We need the liquid tank of a spraying drone: 20 L of pesticide or fertiliser, with room above for sloshing. 2,000 a year, as light as is sensible.

Datum: floor and centre line, y aft, x left, in mm. It is lowered in from above.
- Sides: its lower part must pass between two rails, 265 apart, which lie from z 517 to 520. Above them the sides are free.
- Ahead: the nose cover's edge at y −268. Behind: the battery at y 156.
- It hangs on four weld-on pads, 16 × 50, whose tops are at z 528, x ±140, y −90 and 50.
- Underneath, at z 222, a pump tray is welded on. Two 25 mm ports: outlet at y −136, level gauge at y −6.
- A filler collar is welded at x −98, y −62, z 659, tilted 20° to the right. It needs a 58 × 148 opening with 13 of flat round it.

Vented, so only the liquid's head presses. Landings reach 2 g.

A hollow body for farm chemicals, 2,000 a year: HDPE, extrusion blow-moulded with a 3 mm wall. Rotational moulding would cost less in tooling, but a 4 mm wall would weigh a third more. HDPE also takes the pads, tray and collar by hot-plate welding, so no screw pierces it.

The rails set the shape. Below z 528 the belly is at most 262 mm wide and drops between them. Above, the tank widens to 372 mm, and the step is a flat shoulder for the pads. With the tank itself and its pumps they carry about 23 kg, so at 2 g they bear 460 N / (4 × 16 × 50 mm²) = 0.14 MPa. The 20 L reach just over the shoulder, and the dome above leaves room to slosh.

The belly tapers to a small flat foot, so that little liquid stays behind at the end. Both ports are drilled there. A short neck with rounded edges rises out of the dome to carry the tilted filler, and its mouth is routed after moulding. The collar's 13 mm of flat sets the rounding of the neck's top edge: on the high side the top meets the wall at about 73°, so an 8 mm rounding would take 11 of the 21 mm beside the opening and leave 10. At 5.5 mm it takes 7.5, which leaves 13 all round. All corners flow into each other, which keeps the blown wall from thinning there.

The part in FreeCAD (millimetres):

```python
"""Tank."""

import math

import FreeCAD as App
import Part
from FreeCAD import Vector

TANK_WALL, TANK_PARTING, SHOULDER_Z, TANK_FOOT, TANK_CROWN = 3, -6, 528, 222, 660  # 20 L stand just over the shoulder, with room to slosh above
BELLY_PLAN = [(0.2, -1), (0.52, -0.99), (0.7, -0.78), (1, -0.2), (1, 0.3), (0.98, 0.82), (0.84, 1), (0.3, 1)]
BELLY = [(TANK_FOOT, 68, -166, 38, 0), (TANK_FOOT, 80, -176, 52, 0), (238, 86, -177, 90, 0), (258, 92, -178, 126, 0), (286, 100, -179, 132, 0),
         (405, 131, -183, 148, 0), (440, 130, -184, 147, 0), (512, 121, -186, 129, 0), (SHOULDER_Z, 120, -186, 126, 0)]
DOME_PLAN = [(0.3, -1), (0.7, -0.98), (0.88, -0.9), (1, -0.35), (1, 0.35), (0.98, 0.84), (0.86, 1), (0.32, 1)]
DOME = [(SHOULDER_Z, 132, -198, 138, 0), (SHOULDER_Z, 176, -229, 151, 0), (550, 186, -241, 152, 0), (571, 186, -239, 152, 11), (604, 181, -214, 150, 16),
        (622, 162, -190, 143, 24), (645, 120, -100, 128, 24), (TANK_CROWN, 58, -30, 100, 0), (TANK_CROWN, 16, -14, 56, 0)]
NECK, NECK_EDGE, NECK_BLEND, NECK_ROOT = (100, 190, 32), 5.5, 6, 570  # the small edge leaves the collar 13 of flat
FILLER_AT = (-98, -62, 659)
FILLER_TILT = 20
MOUTH = (74, 164, 17)
COLLAR_LEDGE = 8
OUTLET_Y = -136
GAUGE_Y = TANK_PARTING
PORT_D = 25


def sin(a):
    return math.sin(math.radians(a))


def cos(a):
    return math.cos(math.radians(a))


def tan(a):
    return math.tan(math.radians(a))


def centred(w, l, r, x=0):
    """A rectangular outline centred on (x, 0), its corners rounded by r."""
    stops = []
    for k, (sx, sy) in enumerate([(-1, -1), (1, -1), (1, 1), (-1, 1)]):
        centre = Vector(x + sx * (w / 2 - r), sy * (l / 2 - r), 0)
        stops.append([centre + Vector(r * cos(a), r * sin(a), 0) for a in (180 + 90 * k, 225 + 90 * k, 270 + 90 * k)])
    edges = []
    for here, after in zip(stops, stops[1:] + stops[:1]):
        edges.append(Part.Arc(*here).toShape())
        edges.append(Part.LineSegment(here[-1], after[0]).toShape())
    return Part.Wire(edges)


def both_x(half):
    return half + [(-u, v) for u, v in reversed(half)]


def hole(spots, d, z0, z1):
    return [Part.makeCylinder(d / 2, z1 - z0, Vector(x, y, z0)) for x, y in spots]


def patch(rows):
    """A quadratic Bezier face on 3 x 3 poles."""
    surface = Part.BezierSurface()
    surface.increase(2, 2)
    for u, row in enumerate(rows, 1):
        for v, pole in enumerate(row, 1):
            surface.setPole(u, v, pole)
    return surface.toShape()


def rim(row):
    """The closed wire of quadratic Bezier curves along a row of poles."""
    edges = []
    for k in range(0, len(row) - 1, 2):
        curve = Part.BezierCurve()
        curve.setPoles(row[k:k + 3])
        edges.append(curve.toShape())
    return Part.Wire(edges)


def flowing(rings, wall=0.0):
    """The smooth body through a stack of outlines, blended round every corner and from row to row; with a wall, the room inside it."""
    rows = [[p for a, b in zip(ring[-1:] + ring, ring) for p in ((a + b) * 0.5, b)] for ring in rings]
    net = rows[:2] + [row for a, b in zip(rows[1:], rows[2:-1]) for row in ([(p + q) * 0.5 for p, q in zip(a, b)], b)] + rows[-1:]
    count, last = len(net[0]), len(net) - 1

    def sunk(i, k):
        normals = [(net[j + 1][k] - net[j][k]).cross(net[i][n - 1] - net[i][n]).normalize() for j in (i - 1, i) if 0 <= j < last for n in (k, (k + 1) % count)]
        mean = sum(normals, Vector()) * (1 / len(normals))
        return net[i][k] - mean * (wall / mean.dot(mean))

    cage = [[sunk(i, k % count) for k in range(count + 1)] for i in range(last + 1)]
    skin = [Part.Face(rim(cage[0])), Part.Face(rim(cage[last]))]
    for i in range(0, last, 2):
        heights = [p.z for row in cage[i:i + 3] for p in row]
        if max(heights) - min(heights) < 1e-6:  # the flat of the shoulder is one plane face
            skin += Part.makeFace([rim(cage[i + 2]), rim(cage[i])], "Part::FaceMakerBullseye").Faces
        else:
            skin += [patch([row[k:k + 3] for row in cage[i:i + 3]]) for k in range(0, count, 2)]
    shell = Part.makeCompound(skin)
    shell.sewShape()
    return Part.Solid(shell.Shells[0])


FILLER = App.Placement(Vector(*FILLER_AT), App.Rotation(Vector(0, 1, 0), -FILLER_TILT))
TANK_PORTS = [(0, OUTLET_Y), (0, GAUGE_Y)]


def tank_rings(plan, rows):
    return [[Vector(half * u, TANK_PARTING + abs(v) * ((back if v > 0 else front) - TANK_PARTING), z - v * v * drop * (v < -0.5)) for u, v in both_x(plan)]
            for z, half, front, back, drop in rows]


def tank_neck(wall):
    w, l, r = NECK[0] - 2 * wall / cos(FILLER_TILT), NECK[1] - 2 * wall, NECK[2] - wall
    root = centred(w + 4, l + 16, r + 4)
    root.Placement = App.Placement(Vector(FILLER_AT[0], FILLER_AT[1], NECK_ROOT), App.Rotation())
    top = centred(w, l, r, -wall * tan(FILLER_TILT))
    top.Placement = FILLER * App.Placement(Vector(0, 0, -wall), App.Rotation())
    neck = Part.makeLoft([root, top], True)
    up = FILLER.Rotation.multVec(Vector(0, 0, 1))
    collar = max(neck.Faces, key=lambda f: f.CenterOfMass.dot(up))
    return neck.makeFillet(NECK_EDGE - wall, collar.Edges)


def tank_body(wall=0.0):
    room = flowing(tank_rings(BELLY_PLAN, BELLY) + tank_rings(DOME_PLAN, DOME), wall)
    neck = tank_neck(wall)
    body = room.fuse(neck)

    def on_both(edge):
        middle = Part.Vertex(edge.valueAt((edge.FirstParameter + edge.LastParameter) / 2))
        return all(middle.distToShape(s)[0] < 0.002 for s in (neck, room))

    # the seam where the neck meets the dome
    return body.makeFillet(NECK_BLEND + wall, [e for e in body.Edges if on_both(e)])


def tank_moulding():
    return tank_body().cut(tank_body(TANK_WALL))


def mouth(more):
    return centred(MOUTH[0] + 2 * more, MOUTH[1] + 2 * more, MOUTH[2] + more)


opening = Part.Face(mouth(-COLLAR_LEDGE)).extrude(Vector(0, 0, TANK_WALL + 3))
opening.Placement = FILLER * App.Placement(Vector(0, 0, -TANK_WALL - 2), App.Rotation())

tank = tank_moulding().cut(opening)
for port in hole(TANK_PORTS, PORT_D, TANK_FOOT - 1, TANK_FOOT + 5):
    tank = tank.cut(port)

result = tank
Part.show(result)
```
